Customers screw their fixtures onto this plate, which rides fore and aft on a glue robot. Fixture and work weigh up to 10 kg.

Datum: the centre of the carriage's top; x is the direction of travel (mm).
- The carriage carries the plate on two ears. They are 98 long in x and reach from 61.5 to 71 on each side.
- Each ear has M3 threads at x = -31 and 31, and a 4 mm dowel at x = 0, all 66 from the middle. The dowels stand 3 proud.
- Between the ears a fixed cover lies 1.5 below the plate.
- Fixtures use M4 screws. Neither a screw nor glue may get through to the cover.
- The needle comes down to 0.5 above the plate's top, so nothing may stand out of it.

We build 600 a year, and glue is scraped off the plate daily.

The plate spans from ear to ear with 98 N on it. In 6061-T6, 6.5 thick, it sags by F L³ / 48 E I = 0.03 mm over the 132 between the screw rows, and the stress stays near 5 MPa. It is milled from plate in two set-ups.

Its outline, 98 x 142, follows the outer edges of the ears. The M3 heads sink into 3 deep counterbores, so the top stays clear for the needle.

Fourteen M4 holes, in staggered rows, give fixtures a choice of places. They are blind: drilled flat, 4 deep, they leave a skin of 2.5, of which a drill's point would take 1. A skin of 0.8 would stop glue, but not a screw that is too long: it shears at π x 3.3 x 0.8 mm² x 207 MPa = 1.7 kN, and an M4 screw tightened to the usual 3 N m presses with about 3 / (0.2 x 0.004) = 3750 N. The skin of 2.5 bears 5.4 kN. A bottoming tap leaves some 3 of full thread above it, which strips at about 0.75 x π x 4 x 3 mm² x 207 MPa = 5.9 kN.

A reamed hole and a milled slot, both 4.02 wide and 4.5 deep, slip over the dowels and bring the plate back to the same place. The hole places the plate; the slot, 5 long across the travel, sets only its heading. Two round holes would allow only 0.02 of error in the 132 between them; with ±0.02 on plate and carriage alike it can reach 0.04, and some plates would not go on. Two shallow grooves run along the top, 59 from the middle.

The model, in OpenSCAD:

```openscad
// Table. The fixture's holes are blind, with a skin that bears a screw that is too long, so that neither screws nor glue reach the cover.

$fn = 96;
eps = 0.01;

CLEAR = 3.4;  // M3
COUNTERBORE = 6;
COUNTERBORE_DEPTH = 3;
DOWEL_D = 4;
DOWEL_SPARE = 1.5;
DOWEL_SLIP = DOWEL_D + 0.02;
TABLE_L = 98;
TABLE_HALF = 71;
TABLE_T = 6.5;
TABLE_CORNER = 0.5;
TABLE_SKIN = 2.5;
TABLE_HOLE_D = 4;
TABLE_EAR = 66;
TABLE_DOWEL_OUT = 3;
TABLE_DOWEL_SLOT = 5;  // overall length, across the travel
TABLE_SEAM = 59;
SEAM_DEPTH = 0.3;
TABLE_SCREWS = [for (x = [-31, 31]) for (k = [-1, 1]) [x, k * TABLE_EAR]];
TABLE_DOWELS = [[0, -TABLE_EAR], [0, TABLE_EAR]];
TABLE_HOLES = [
    for (row = [[4.5, [-14, 14]], [17.5, [-23, 0, 23]], [31, [-14, 14]]])
        for (x = row[1])
            for (k = [-1, 1])
                [x, k * row[0]]
];

module plate() {
    linear_extrude(TABLE_T)
        offset(r = TABLE_CORNER)
            offset(delta = -TABLE_CORNER)
                square([TABLE_L, 2 * TABLE_HALF], center = true);
}

module seam(y) {
    reach = SEAM_DEPTH + eps;
    translate([0, y, TABLE_T])
        rotate([90, 0, 90])
            linear_extrude(TABLE_L + 2 * eps, center = true)
                polygon([[-reach, eps], [0, -SEAM_DEPTH], [reach, eps]]);
}

// Holes from the top face down.
module holes(points, d, depth) {
    for (p = points)
        translate([p[0], p[1], TABLE_T - depth])
            cylinder(d = d, h = depth + eps);
}

module counterbored(points) {
    holes(points, CLEAR, TABLE_T + eps);
    holes(points, COUNTERBORE, COUNTERBORE_DEPTH);
}

module dowel_hole() {
    translate(TABLE_DOWELS[0])
        circle(d = DOWEL_SLIP);
}

// The second dowel sets only the heading, in a slot that points at the first.
module dowel_slot() {
    travel = TABLE_DOWEL_SLOT - DOWEL_SLIP;
    translate(TABLE_DOWELS[1])
        hull()
            for (k = [-1, 1])
                translate([0, k * travel / 2])
                    circle(d = DOWEL_SLIP);
}

difference() {
    plate();
    for (y = [-TABLE_SEAM, TABLE_SEAM])
        seam(y);
    counterbored(TABLE_SCREWS);
    holes(TABLE_HOLES, TABLE_HOLE_D, TABLE_T - TABLE_SKIN);
    translate([0, 0, -eps])
        linear_extrude(TABLE_DOWEL_OUT + DOWEL_SPARE + eps) {
            dowel_hole();
            dowel_slot();
        }
}
```
